- Takes the knocks at the nose of a tracked toy car and lets it slide over obstacles.
- Coordinates in mm: x rearward from midway between the axles, y right, z up from the ground.
- Lies against the chassis underside: z 33 from x -55 to -96.5, then rising to z 38.7 at x -126.
- Two chassis bores at x -78.6, y ±14.4, 8.8 across, open downward, with their roof at z 47. A 2.6 x 12 screw passes up through each roof, 1.8 thick, into the body above.
- The chassis nose ends at x -117 and the body's at x -126.5, with its lower edge at z 52.6.
- Tracks run outside y ±49.5.
- Worst case: 0.8 kg hits a wall at 3.8 m/s, 5.8 J.
- Outdoor use, stones and grit.
- 100,000 a year.

The nose takes hits of up to 5.8 J, so the material is PP, which bends where a stiffer plastic would crack. Skid plate and bar are one injection moulding, parted through the middle of both.

The plate is 2 mm thick and follows the chassis underside, so the chassis backs it up over stones. Three ribs below it deepen toward the bar. Square ends at x -118 would make a step from z 35 down to z 31, which catches on a stone of that height instead of sliding over it. So their front ends slope at 33° from the plate at x -117.5 down to full depth at x -110.

The bar is 96 mm wide, which keeps it between the tracks. It leans forward to x -133.6, about 7 mm ahead of the body, so it touches the wall first. It measures 2.4 mm front to back, or 2 mm square to its face.

On its own, the bar would not keep the worst hit off the body. Its middle is a cantilever about 37 mm wide, 23 mm long and 2 mm thick. At PP's yield, 30 MPa with a modulus of 1300 MPa, it stores 30² x 37 x 23 x 2 / (18 x 1300) = 65 N mm, or 0.07 J of the 5.8 J. By then it has about reached the body's lower edge, 2.6 mm behind it, and the body takes the rest. So the bar has two upright ribs on its back at y ±8, 2 mm thick, from its foot up to z 51 and rearward to x -117.5, less than 1 mm ahead of the chassis nose. The nose has ribs of its own at y ±8, but only up to z 46.5, so the bar's ribs are cut back above z 46 and land where the nose is backed. By then the bar, turning about its foot at z 36, has moved at most 1 x 16.6 / 10 = 1.7 mm at the body's edge, short of the 2.6 mm. The ribs are as thick as the bar and may leave sink marks on its face. Its top 5 mm stays free and can still fold back toward the body, so wall hits at 3.8 m/s must show that bumper, chassis and body hold.

Two cups, 8.4 mm across at the top, stand in the chassis bores and take sideways knocks off the screws. The screw heads sit deep inside them, 1.6 mm below the cup's top, so a 12 mm screw still reaches the body. Windows in plate and bar are open along the draw and need no slides.

The part in build123d (millimetres):

```python
"""Bumper."""

import math
from build123d import *

CLEAR_D = 3
HEAD_ROOM = 5.6
WALL = 1.8
BODY_POSTS = [(-78.6, 14.4, 48.8), (2, 40, 66), (117, 21, 64)]  # x, y, top
RING_BORE = 8.8  # the front posts take the bumper's cups
NOSE_FLOOR = 33
SKID = [(-72.5, 0), (-72.5, 20.5, 4), (-90, 21.5), (-118.6, 18.6), (-118.6, 0)]
SKID_LINE = [(-55, NOSE_FLOOR), (-96.5, NOSE_FLOOR), (-126, 38.7)]
BUMPER_T = 2
BAR = [(0, -119.4, 35.2, -133.6, 56), (19, -119.4, 35.2, -133, 56), (26, -119.5, 45, -128.6, 57), (48, -108, 53.5, -113, 59.5)]  # y, lower edge, upper edge
BAR_T = 2.4
SKID_WINDOWS = [[(-93, 12), (-95, 5), (-109, 3.8)], [(-96.5, 15.5), (-110, 7.5), (-111, 14.5)]]
SKID_RIBS = [(0, -80), (-17.2, -89), (17.2, -89)]  # y, and where each runs out
BAR_WINDOW, BAR_PANEL = [(-124.4, 19), (-126.4, 24), (-123.6, 24.5)], [(-125.4, 27.5), (-120.6, 28), (-113, 44)]
BAR_TEETH_Y, BAR_TOOTH = (-11, 0, 11), [(-128.4, -124.4, 2.4, 43.5), (-128.6, -128.2, 4, 49.6)]  # from x, to x, half width, height
BAR_RIBS_Y, BAR_RIB = (-8, 8), [(-117.3, 35), (-129.3, 52), (-123.5, 52), (-117, 45.5), (-117, 35)]  # in line with the chassis nose's ribs, which end at z 46.5; side profile from the bar's middle
ACROSS = Plane.XZ  # sketches seen from the left side; their z runs to -y


def both_sides(half):
    """A whole outline from its half at +y."""
    return [*half, *((x, -y, *r) for x, y, *r in reversed(half) if y)]


def flipped(points, side):
    return [(x, side * y, *r) for x, y, *r in points]


def oblong(x0, x1, y0, y1, r=0):
    return [(x0, y0, r), (x1, y0, r), (x1, y1, r), (x0, y1, r)]


def corners(points):
    """Each corner with its radius and the directions in and out."""
    spots = [Vector(p[0], p[1]) for p in points]
    for k, p in enumerate(points):
        yield spots[k], (p[2] if len(p) > 2 else 0), (spots[k] - spots[k - 1]).normalized(), (spots[(k + 1) % len(spots)] - spots[k]).normalized()


def grown(points, by):
    """The outline moved outward."""
    hand = math.copysign(1, sum(a[0] * b[1] - a[1] * b[0] for a, b in zip(points, [*points[1:], points[0]])))
    out = []
    for at, r, a, b in corners(points):
        to = at + Vector(a.Y + b.Y, -a.X - b.X) * (hand * by / (1 + a.dot(b)))
        out.append((to.X, to.Y, r and max(r + by * math.copysign(1, hand * a.cross(b).Z), 0.4)))
    return out


def outline(points):
    """A closed wire through corners (x, y) or (x, y, radius)."""
    ends, edges = [], []
    for at, r, a, b in corners(points):
        turn = math.acos(max(-1, min(1, a.dot(b))))
        reach = r * math.tan(turn / 2)
        ends.append((at - a * reach, at + (b - a).normalized() * (r / math.cos(turn / 2) - r) if reach else None, at + b * reach))
    for (start, middle, end), after in zip(ends, [*ends[1:], ends[0]]):
        if middle is not None:
            edges.append(Edge.make_three_point_arc(start, middle, end))
        edges.append(Edge.make_line(end, after[0]))
    return Wire(edges)


def block(shape, z0, z1, lean=1, grow=0, plane=Plane.XY):
    """An outline at z0, extruded to z1 with its sides leaning in by the draft angle."""
    way = plane.z_dir * math.copysign(1, z1 - z0)
    with BuildPart() as feature:
        with BuildSketch(plane.offset(z0)):
            add(Face(shape if isinstance(shape, Wire) else outline(grown(shape, grow))))
        extrude(amount=abs(z1 - z0), dir=way)
        if lean:
            draft([f for f in feature.faces() if abs(f.normal_at().dot(way)) < 0.5], Plane(plane.offset(z0).origin, z_dir=way), lean)
    return feature.solid()


def peg(at, d, z0, z1, lean=0.5, plane=Plane.XY):
    """A round boss or core pin: d across at z0, tapering toward z1."""
    foot = Plane(plane.from_local_coords((at[0], at[1], z0)), z_dir=plane.z_dir * (z1 - z0))
    high = abs(z1 - z0)
    return Solid.make_cone(d / 2, d / 2 - high * math.tan(math.radians(lean)), high, foot) if lean else Solid.make_cylinder(d / 2, high, foot)


def slab(profile, half=70):
    """A side profile (x, z) extruded right across."""
    return block(profile, -half, half, 0, plane=ACROSS)


def under(line, floor=0, lift=0):
    """All that lies under a side line."""
    return slab([(line[0][0], floor), *((x, z + lift) for x, z in line), (line[-1][0], floor)])


def faceted(sections):
    return Solid.make_loft([Wire.make_polygon(s) for s in sections], ruled=True)


def pair(x, y, z):
    return [(x, -y, z), (x, y, z)]


def bumper_bar(parting=False):
    """The bar across the nose; or all that lies under its middle."""
    rows = [*((-y, *rest) for y, *rest in reversed(BAR[1:])), *BAR]
    if parting:
        section = lambda x0, z0, x1, z1: [(x0 + BAR_T / 2, z0 + 0.4), (x1 + BAR_T / 2, z1 - 0.3), (x1 - 4, z1 - 0.6), (x1 - 6, 20), (x0 + 6, 20), (x0 + 5, z0 + 0.4)]
        return faceted([[(x, y * (1 + (abs(y) == BAR[-1][0]) * (row[3] - z) / 600), z) for x, z in section(*row)] for y, *row in rows])  # the ends lean out
    return faceted([[(x0, y, z0), (x1, y, z1 - 0.8), (x1 + 0.1, y, z1), (x1 + BAR_T, y, z1), (x0 + BAR_T, y, z0 + 0.9), (x0 + BAR_T - 0.1, y, z0)] for y, x0, z0, x1, z1 in rows])


def bar_windows(grow=0):
    return [block(flipped(BAR_WINDOW, side), 57, 40, -1, grow) for side in (-1, 1)]


def skid_rib(y, end):
    """A rib under the skid plate, which deepens toward the bar; its front end slopes, to slide over stones."""
    with BuildPart() as rib:
        add(block([(end, y + 0.6), (-118, y + 1.1), (-118, y - 1.1), (end, y - 0.6)], 37, 29, 1.5))
        add(under(SKID_LINE, 60, -1), mode=Mode.SUBTRACT)
        add(under([(-119, 36), (-110, 30.2), (-104, 29.8), (end + 1, NOSE_FLOOR - BUMPER_T + 0.2)], 20), mode=Mode.SUBTRACT)
    return rib.part


def bar_rib(y):
    """A rib on the bar's back, which bears on the chassis nose."""
    with BuildPart() as rib:
        add(block(oblong(-130, -117.5, y - 1, y + 1), 36, 51, 0.5))
        add(slab(BAR_RIB), mode=Mode.INTERSECT)
    return rib.part


cups = pair(*BODY_POSTS[0])
with BuildPart() as bumper:
    add(block(both_sides(SKID), 25, 45, 0))
    add(under(SKID_LINE, 20), mode=Mode.INTERSECT)
    add(under(SKID_LINE, 20, -BUMPER_T), mode=Mode.SUBTRACT)
    add(bumper_bar())
    add([skid_rib(*rib) for rib in SKID_RIBS])
    add([bar_rib(y) for y in BAR_RIBS_Y])
    add([faceted([[(x, y + v, z) for x, v, _ in oblong(x0, x1, -half, half)] for x0, x1, half, z in BAR_TOOTH]) for y in BAR_TEETH_Y])
    add([block(flipped(BAR_PANEL, side), 58, 42, -1) - bumper_bar().translate((0, 0, 0.8)) for side in (-1, 1)], mode=Mode.SUBTRACT)
    add([block(flipped(w, side), 25, 45, 0) for w in SKID_WINDOWS for side in (-1, 1)] + bar_windows(), mode=Mode.SUBTRACT)
    add([peg(p, RING_BORE - 0.4, p[2] - WALL, NOSE_FLOOR - 1, -0.7) for p in cups])
    add([peg(p, HEAD_ROOM, p[2] - WALL - 1.6, 25, -0.5) for p in cups], mode=Mode.SUBTRACT)
    add([peg(p, CLEAR_D, p[2] - 5, p[2], 0) for p in cups], mode=Mode.SUBTRACT)

result = bumper.part
```
